We need 6,000 a year of a ring that joins a servo motor's front housing to its lamination stack and centres one on the other. Datum: joint with the housing, z rearward, patterns every 90°.

- Housing: bore 158 H7, 11.5 deep, ahead of z 0; four M6 screws on a 171 circle at 67.5° reach 14.5 mm past the joint.
- Stack: face at z 37, octagon 169.4 across flats; its round end, 159.94 across, reaches forward to z 34.
- Four M6 tie bolts, heads forward, on a 171 circle at 22.5°. They also carry earth.
- A 6 mm spring pin at 67.5° on the same circle enters 8 mm.
- Winding head: 157.4 across back from z 13.8, tapering to 142 at z 9.5.
- A brake 144 across reaches in from the front to z 7.3.
- Peak torque 42 N m; 1.5 kN across at z 161.
- Coolant must not pass the joint.

The ring is a short octagon with a round register in front and a round seat behind. I cast it in A356 in a steel die, as the corners are thick where bolts pass and the walls between are thin.

The register is 157.92 mm across, 0.08 under its bore. A groove beside the shoulder takes a 2 mm O-ring, which leaves the longer land ahead of it to lead and centre; about 3 mm of wall remains under the groove. At the back a 160 H7 bore takes the stack's round end. It runs on forward to z 13.3 and cones in, so the winding head stays clear. In front of that the bore is 148 mm, which clears the brake.

The tie bolts' heads sit in notches, on spot faces at z 10, so they stay below the joint. Those faces are cut bare for toothed washers that carry earth. A small notch in the rear edge lets the joint with the stack be pried open.

The part in CadQuery (millimetres):

```python
"""Stator ring."""

import math
import cadquery as cq

FLANGE = 174
STACK_FLATS = 169.4
RING_L = 37
STACK_L = 74
DRAFT, CORE_DRAFT, STOCK = 0.6, 1.2, 1.2  # gravity die castings: outside, inside, and machining stock
BOLT_R = 85.5  # all body screws lie in the corners of the octagon
TIE_ANGLE, SCREW_ANGLE = 22.5, 67.5  # first tie bolt; first housing screw, and the spring pin
M6_CLEAR = 6.6
HEAD_SEAT_D = 12.5
TIE_SEAT_H = 1
SEAM_EDGE = 0.6  # chamfer round the front of the ring
PRY_W, PRY_L, PRY_DEPTH = 9, 1.2, 1  # notch in the ring's rear edge
ROOM_R = 78.8  # inside of the raw casting at its rear mouth
REGISTER_D, REGISTER_L, RING_BORE = 158, 11, 148
REGISTER_PLAY = 0.08
CORE_SEAT_D = 160
RING_CONE_Z = 10
RING_SEAT_Z = 13.3
CORD_GROOVE_W = 2.65
CORD_GROOVE_H = 1.5
HEAD_NOTCH_W, HEAD_NOTCH_L, HEAD_NOTCH_R = 15, 9, 80  # round the heads of the tie bolts
PIN_D = 6
PIN_L = 90
PIN_IN = (PIN_L - STACK_L) / 2


def level(z):
    return cq.Workplane("XY", origin=(0, 0, z))


def facing_front(z):
    """A plane at z whose normal points forward, toward the housing."""
    return cq.Workplane(cq.Plane(origin=(0, 0, z), xDir=(1, 0, 0), normal=(0, 0, -1)))


def lean(height, angle):
    return height * math.tan(math.radians(angle))


def octagon(flats):
    """The corners of an octagon with flats across x and y."""
    r = flats / 2 / math.cos(math.radians(22.5))
    angles = [math.radians(22.5 + 45 * k) for k in range(8)]
    return [(r * math.cos(a), r * math.sin(a)) for a in angles]


def turned(points):
    """A half section (r, z), revolved about z."""
    return cq.Workplane("XZ").polyline(points).close().revolve(360, (0, 0, 0), (0, 1, 0))


def placed(places, tool):
    """A copy of the tool at each of the places."""
    return places.eachpoint(lambda loc: tool.val().moved(loc), True)


def drafted(points, z, front, back, angle=DRAFT):
    """A prism that narrows both ways from the parting at z."""
    rear = level(z).polyline(points).close().extrude(back - z, taper=angle)
    nose = level(z).polyline(points).close().extrude(z - front, taper=angle).mirror("XY", (0, 0, z))
    return rear.union(nose)


def notches(width, floor, radius):
    """Four notches that open outward round the tie bolts."""
    height = HEAD_NOTCH_L + STOCK
    flare = lean(height, 1.5)
    mouth = cq.Sketch().rect(30 + 2 * flare, width + 2 * flare).vertices().fillet(radius + flare)
    end = cq.Sketch().rect(30, width).vertices().fillet(radius)
    notch = level(-STOCK).placeSketch(mouth, end.moved(cq.Location((0, 0, height)))).loft()
    return placed(level(0).polarArray(floor + 15, TIE_ANGLE, 360, 4), notch)


def tapped(d, depth):
    """A blind thread, down from the origin, with the drilled room under it."""
    core = TAP_DRILL[d] / 2
    drilled = depth + 2 * PITCH[d]
    return turned([(0, 1), (d / 2, 1), (d / 2, -depth), (core, -depth), (core, -drilled), (0, -drilled - lean(core, 20))])


PITCH = {3: 0.5, 4: 0.7, 5: 0.8, 6: 1, 8: 1.25}
TAP_DRILL = {3: 2.5, 4: 3.3, 5: 4.2, 6: 5, 8: 6.8}
TAP_DEPTH = {3: 8, 4: 11.5, 5: 14.5, 6: 16.5}
RING_STEP_Z = RING_CONE_Z + STOCK  # where the two cores meet
HEAD_SEAT_Z = HEAD_NOTCH_L + TIE_SEAT_H


def stator_ring_casting():
    back, tip, bore = RING_L + STOCK, -REGISTER_L - STOCK, RING_BORE / 2
    body = drafted(octagon(STACK_FLATS), HEAD_NOTCH_L, -STOCK, back, DRAFT)
    body = body.faces("<Z").edges().chamfer(STOCK + SEAM_EDGE)
    register = turned([(0, tip), (REGISTER_D / 2 + STOCK - 0.3, tip), (REGISTER_D / 2 + STOCK, 0), (0, 0)])
    pry_h = PRY_L + STOCK
    flare = lean(pry_h, 3)
    pry_notch = (
        cq.Workplane("XY", origin=(0, STACK_FLATS / 2, RING_L - PRY_L))
        .rect(PRY_W, 2 * PRY_DEPTH)
        .workplane(offset=pry_h)
        .rect(PRY_W + 2 * flare, 2 * PRY_DEPTH + 2 * flare)
        .loft(ruled=True)
    )
    room = turned([(0, tip), (bore + lean(RING_STEP_Z - tip, 2), tip), (bore, RING_STEP_Z),
                   (ROOM_R - lean(back - RING_SEAT_Z, CORE_DRAFT), RING_SEAT_Z + STOCK / 2),
                   (ROOM_R, back), (0, back)])
    return (
        body.union(register)
        .cut(notches(HEAD_NOTCH_W, HEAD_NOTCH_R + 0.4, 4))
        .cut(pry_notch)
        .cut(room)
    )


def ring_bore():
    r = CORE_SEAT_D / 2
    return [(r + 0.4, RING_L), (r, RING_L - 0.5), (r, RING_SEAT_Z), (RING_BORE / 2, RING_CONE_Z)]


def ring_register():
    r = (REGISTER_D - REGISTER_PLAY) / 2
    return [(r - 0.4, -REGISTER_L), (r, -REGISTER_L + 0.7), (r, 0)]


CORD_Z = -CORD_GROOVE_W - 1.65  # next to the shoulder, so that a wide land leads and centres


def pin_hole():
    r, deep = PIN_D / 2, PIN_IN + 1
    return turned([(0, 1), (r + 1.4, 1), (r, -0.4), (r, -deep), (0, -deep - lean(r, 20))])


ring = (
    stator_ring_casting()
    .cut(turned([(0, -REGISTER_L - 2), (FLANGE, -REGISTER_L - 2), (FLANGE, 0), *ring_register()[::-1], (0, -REGISTER_L)]))
    .cut(level(CORD_Z).circle(REGISTER_D / 2 + 1).circle(REGISTER_D / 2 - CORD_GROOVE_H).extrude(CORD_GROOVE_W))
    .cut(level(RING_L).circle(FLANGE).extrude(2 * STOCK))
    .cut(turned([(0, RING_L), *ring_bore(), (0, RING_CONE_Z)]))
    .cut(level(0).polarArray(BOLT_R, TIE_ANGLE, 360, 4).circle(HEAD_SEAT_D / 2).extrude(HEAD_SEAT_Z))
    .cut(level(0).polarArray(BOLT_R, TIE_ANGLE, 360, 4).circle(M6_CLEAR / 2).extrude(RING_L))
    .cut(placed(level(RING_L).polarArray(BOLT_R, SCREW_ANGLE, 360, 1), pin_hole()))
    .cut(placed(facing_front(0).polarArray(BOLT_R, -SCREW_ANGLE, 360, 4), tapped(6, TAP_DEPTH[6])))
)

result = ring
```
